In a walking robot, the patient's left foot stands on this board, which swings about a passive ankle joint outside the foot. Datum: ankle axis at the board's outer face, x inward, y forward, z up.

- An M10 screw on the axis pulls the board against the end of a 25 mm pin; a 44 mm thrust washer bears on the outer face.
- A fixed 12 mm stop pin stands 60 ahead of the axis. The toe goes 10° up and 15° down.
- The shoe's middle is at x 95.5, its sole at z -72.
- Two 38 mm straps cross the shoe at y 58 and 128, and pass through the board at x 41 and 150.
- Heel cup: M4 from below, 49 either side of the shoe's middle at y 24, and 39 at y -66. Spring post: M6 from below at x 28.5, y -58.
- The other foot leaves you 175 mm inward.

A patient of 1,000 N may stand on it. Build 30 a year.

The joint is beside the foot and the load under it, so the board is an L folded from one 8 mm sheet of 5052. A weld at the corner would sit where the bending is; a fold with a 12 mm inner radius has none.

1,000 N at 91.5 mm from the upright's middle gives 91.5 N m. Across the 240 mm long bend that is 36 MPa. Just under the thrust washer the upright is about 126 mm wide and sees some 68 MPa on average, against a yield near 190. The moment gathers toward the 44 mm washer, though: if only 44 mm of the width carried it, the skin would see 195 MPa and just yield. That strip would still bear 134 N m before it folds, so the board holds the patient, but it may take a slight set. Hang the first board by its ankle, load it with 1,000 N at the shoe's middle and measure it afterwards; if it stays bent, the sheet must be thicker.

The upright rises to z 36 only round the ankle; elsewhere it stays as a 46 mm lip that stiffens the sole. A curved slot, 12.4 mm wide, meets the stop pin at both ends of the ankle's range.

The sole is 165 mm wide, inside the 175. Screws from below are countersunk. After folding, the board is tumbled so that no edge cuts a strap or a foot, then powder coated. The ankle hole and a 48 mm circle round it on both faces, a little wider than the washer, are masked: coating there would creep under the M10 screw and loosen it, and would wear off under the thrust washer.

CAD program (CadQuery, mm):

```python
"""Footboard left."""

import math
import cadquery as cq

LEFT, RIGHT = -1, 1
SIDES = (LEFT, RIGHT)
CLEAR = {3: 3.4, 4: 4.5, 5: 5.5, 6: 6.6, 8: 9, 10: 11}


def both(*points):
    """The points and their mirror images in x."""
    return [(s * x, y) for x, y in points for s in SIDES]


BEAM_X = 220
BEAM_W = 66
WEBBING_T = 2
NARROW_WEBBING = 38
FASTENER_T = 3
PLATE_T = 12
HIP_X = BEAM_X + BEAM_W / 2 + PLATE_T
LINK_Z = -36
LINK_T = 20
KNEE_X = HIP_X + LINK_Z + PLATE_T
ANKLE_X = KNEE_X + LINK_Z
ANKLE_RANGE = (-15, 10)
CUFF_SPACER = (30, 90, 18)
CUFF_SHELL_T = 5
CALF_CUFF = (54, 115)
LEG_X = ANKLE_X - LINK_T - CUFF_SPACER[2] - CUFF_SHELL_T - CALF_CUFF[0]  # the middle of the foot, from the robot's middle
ANKLE_WASHER = 1.5
ANKLE_STOP_R = 60
ANKLE_STOP_D = 12
SOLE_Z = -80
SOLE_T = 8
SOLE_W = 165
SOLE_R = 12
HEEL = -75
TOE = 165
SOLE_LIP = 46
UPRIGHT_TOP = 36
SOLE_TOP, FOOT_X = SOLE_Z + SOLE_T, LEG_X - ANKLE_X + ANKLE_WASHER
FOOT_STRAPS_AT = (58, 128)
FOOT_STRAP_R = 50
HEEL_CUP_SCREWS = both((49, 24), (39, -66))
SPRING_U = -58
SPRING_IN = 30


def countersunk(body, size, points):
    """Holes for ISO 10642 screws, sunk into the underside of the sole."""
    underside = cq.Workplane(cq.Plane(origin=(0, 0, SOLE_Z), xDir=(1, 0, 0), normal=(0, 0, -1)))
    return (
        body.copyWorkplane(underside)
        .pushPoints([(x, -y) for x, y in points])  # y runs backwards seen from below
        .cskHole(CLEAR[size], 2.24 * size, 90)
    )


def polar(r, angle):
    return r * math.cos(math.radians(angle)), r * math.sin(math.radians(angle))


FOOT_STRAP_X = FOOT_STRAP_R + (WEBBING_T + FASTENER_T) / 2
lip, top, front = SOLE_Z + SOLE_LIP, UPRIGHT_TOP, ANKLE_STOP_R + 20
middle = (HEEL + TOE) / 2

# the folded sheet: upright and sole
board = (
    cq.Workplane("XZ", origin=(0, TOE, 0))
    .polyline([(0, top), (0, SOLE_Z), (-SOLE_W, SOLE_Z), (-SOLE_W, SOLE_TOP), (-SOLE_T, SOLE_TOP), (-SOLE_T, top)])
    .close()
    .extrude(TOE - HEEL)
)
board = board.edges(cq.selectors.NearestToPointSelector((0, middle, SOLE_Z))).fillet(SOLE_R + SOLE_T)
board = board.edges(cq.selectors.NearestToPointSelector((-SOLE_T, middle, SOLE_TOP))).fillet(SOLE_R)
board = board.edges("|Z and <X").fillet(16)

# the outline of the upright
upright = cq.Workplane("YZ", origin=(-SOLE_T, 0, 0))
corners = [(-40, lip, 10), (-30, top, 20), (front - 3, top, 24), (front + 10, lip, 16)]
waste = (
    upright.polyline(
        [(HEEL - 1, lip)]
        + [(y, z) for y, z, r in corners]
        + [(TOE + 1, lip), (TOE + 1, top + 5), (HEEL - 1, top + 5)]
    )
    .close()
    .extrude(SOLE_T)
)
for y, z, r in corners:
    waste = waste.edges(cq.selectors.NearestToPointSelector((-SOLE_T / 2, y, z))).fillet(r)
board = board.cut(waste)

# the ankle's pivot and the track of its stop
board = board.cut(upright.circle(10.2 / 2).extrude(SOLE_T))
play = math.degrees(0.2 / ANKLE_STOP_R)
start, end = play - ANKLE_RANGE[1], -ANKLE_RANGE[0] - play
half = (ANKLE_STOP_D + 0.4) / 2
inner, outer = ANKLE_STOP_R - half, ANKLE_STOP_R + half
cap = math.degrees(half / ANKLE_STOP_R)


def cap_middle(angle, way):
    """The outermost point of the track's round end."""
    y, z = polar(ANKLE_STOP_R, angle)
    dy, dz = polar(half, angle + way * 90)
    return y + dy, z + dz


track = (
    upright.moveTo(*polar(outer, start))
    .threePointArc(polar(outer, (start + end) / 2), polar(outer, end))
    .threePointArc(cap_middle(end, 1), polar(inner, end))
    .threePointArc(polar(inner, (start + end) / 2), polar(inner, start))
    .threePointArc(cap_middle(start, -1), polar(outer, start))
    .close()
    .extrude(SOLE_T)
)
board = board.cut(track)

# slots for the foot straps
straps = (
    cq.Workplane("XY", origin=(FOOT_X, 0, SOLE_Z))
    .pushPoints(both(*[(FOOT_STRAP_X + WEBBING_T, y) for y in FOOT_STRAPS_AT]))
    .slot2D(NARROW_WEBBING - 0.4 + 4 * WEBBING_T, 4 * WEBBING_T, 90)
    .extrude(SOLE_T)
)
board = board.cut(straps)

board = countersunk(board, 4, [(FOOT_X + x, y) for x, y in HEEL_CUP_SCREWS])
board = countersunk(board, 6, [(ANKLE_WASHER - SPRING_IN, SPRING_U)])

result = board.mirror("YZ")
```
